Pipe from a filter drier to a solenoid valve, low in a chiller's compressor bay.

Datum: centre of the drier's outlet mouth; x towards the cabinet's near side, y to the front, z up; mm.
- Drier socket: faces the rear, 8.04 × 8 deep.
- Valve socket: mouth at (−52, −141.5, 66), facing +x, same size.
- A support clip, 10 wide, grips the pipe 14 from the valve's mouth, on the valve's axis.
- Floor pan at z −23; side louvres reach in to x 29.
- An insulated pipe, 23 across, runs above: axis at x −5, z 29, from y −35 to −108, then climbs steeply to the rear.
- Liquid R134a, up to 20.7 bar; brazed joints, made with a torch beside the valve.

One per chiller, 1,500 chillers a year.

The sockets set the tube: 7.94 mm copper with a 0.7 mm wall, which sees 11.7 MPa at 20.7 bar.

The simplest path uses only the three axes: back along the drier's axis, up, then in to the valve. That makes two square bends, both at 15.9 mm or two diameters, with 34 mm of straight tube between them for the bender's clamp. Staying at the drier's height until the rear also takes it under the insulated pipe with about 14 mm of air, and 19 mm above the floor pan.

Rising on the valve's plane leaves 36 mm of bare straight tube outside the valve's socket. The clip takes 10 mm of that, and the rest gives the torch and a wet rag some room. About 262 mm of tube makes one, cut to length and bent on the CNC bender.

The model, in FreeCAD:

```python
"""Valve line, in the cabinet's coordinates: the brief's datum lies at (170, 269.5, 96), and the axes point the same ways."""

import math

import FreeCAD as App
import Part
from FreeCAD import Vector

TUBE_PITCH = 28
LEVELS = 10
COIL_Z = 222
LEVEL_Z = [COIL_Z + (LEVELS - 1) * TUBE_PITCH / 2 - k * TUBE_PITCH for k in range(LEVELS)]
LINE = (7.94, 0.7)
SOCKET = 8
NIPPLE = 40
GAS_Y = 128
LOW_Z = 162
EVAPORATOR_MOUTH = -110
JOINT = NIPPLE - 2 * SOCKET  # bare tube between two sockets: room for a wet rag, a cutter or a clip
TEE_L, EXPANSION_L, SOLENOID_L, DRIER_L = 30, 56, 70, 85
TEE_X = EVAPORATOR_MOUTH + JOINT + TEE_L / 2
EXPANSION_X = TEE_X + JOINT + (TEE_L + EXPANSION_L) / 2
SOLENOID_X = EXPANSION_X + JOINT + (EXPANSION_L + SOLENOID_L) / 2
DRIER_X = 170
DRIER_Y = 312
DRIER_Z = LEVEL_Z[-1]
VALVE_RUN = [
    Vector(DRIER_X, DRIER_Y - DRIER_L / 2 + SOCKET, DRIER_Z),
    Vector(DRIER_X, GAS_Y, DRIER_Z),
    Vector(DRIER_X, GAS_Y, LOW_Z),
    Vector(SOLENOID_X + SOLENOID_L / 2 - SOCKET, GAS_Y, LOW_Z),
]
points = VALVE_RUN
size = LINE
radius = 2 * LINE[0]

d, wall = size

# straight runs joined by right-angle bends
edges = []
start = points[0]
for before, corner, after in zip(points, points[1:], points[2:]):
    u = (before - corner).normalize()
    v = (after - corner).normalize()
    bend_start = corner + u * radius
    bend_mid = corner + (u + v) * (radius * (1 - math.sqrt(0.5)))
    bend_end = corner + v * radius
    edges.append(Part.LineSegment(start, bend_start).toShape())
    edges.append(Part.Arc(bend_start, bend_mid, bend_end).toShape())
    start = bend_end
edges.append(Part.LineSegment(start, points[-1]).toShape())
path = Part.Wire(edges)


def sweep(r):
    """Solid rod of radius r along the path."""
    profile = Part.Wire([Part.Circle(points[0], points[1] - points[0], r).toShape()])
    return path.makePipeShell([profile], True, False)


pipe = sweep(d / 2).cut(sweep(d / 2 - wall))

result = pipe
Part.show(result)
```
